We need a support for the safety switch that senses the parking brake's hand release. Heights are from the top of the steel deck that it stands on. The switch is a block 32 mm wide, 34 deep and 60 high, plunger down, with its underside at 76.5 mm. Two M4 x 40 screws pass through its depth, 20 mm apart, at 96.5 mm. The release lever, 5 mm thick, swings in the switch's middle plane and lifts the plunger, so that space must stay free. Reckon with a knock of 100 N from a hand, level, at the screws. It is indoors, under a cover. 300 a year.

The switch needs one flat face at the right height, so a single upright plate will do: laser-cut S235, 8 mm thick, welded to the deck by its lower edge. No bend is needed.

It is 36 mm wide, 2 mm more than the switch on each side, and 110 mm high, which leaves 13.5 mm above the screws. The upper part of the switch stands free. Two holes for M4 threads, 20 mm apart at 96.5 mm, take the screws; 40 - 34 = 6 mm of thread engages.

A knock across the plate bends its foot with 100 x 96.5 = 9,650 N mm. The section modulus is 36 x 8² / 6 = 384 mm³, so the stress is 25 MPa, far below the steel's 235. The plate's face lies 17 mm from the switch's middle plane, which leaves 14.5 mm to the lever. The two upper corners are rounded to 6 mm for hands.

The part in CadQuery (millimetres):

```python
"""Switch post, drawn flat: y is the height above the floor, with the deck's top at y = 210, and the switch's middle lies at x = -70."""

import cadquery as cq


def both(size):
    return (-size, size)


WHEEL_D = 250
AXLE_Z = WHEEL_D / 2
AXLE_MOTOR_Y = -115
WING_TOP = 140
WING_ARM = 45
WING_POST = 110
DECK_Z = 200
DECK_T = 10
DECK_TOP = DECK_Z + DECK_T
FRAME_T = 8
SWITCH_SIZE, SWITCH_SCREWS = (32, 60, 34), [(x, 20) for x in both(10)]  # EN 50047
PLUNGER = 21
SWITCH_GAP = 0.5

RELEASE_SWITCH = (AXLE_MOTOR_Y + WING_ARM, AXLE_Z + WING_TOP + SWITCH_GAP + PLUNGER)

post = (
    cq.Workplane("XY", origin=(RELEASE_SWITCH[0], DECK_TOP, 0))
    .box(SWITCH_SIZE[0] + 2 * 2, WING_POST, FRAME_T, centered=(True, False, False))
    .faces(">Y")
    .edges("|Z")
    .fillet(6)
)

# Where the two screws of a limit switch stand.
post = (
    post.copyWorkplane(cq.Workplane("XY", origin=(*RELEASE_SWITCH, 0)))
    .pushPoints(SWITCH_SCREWS)
    .circle(4 / 2)
    .cutThruAll()
)

result = post
```
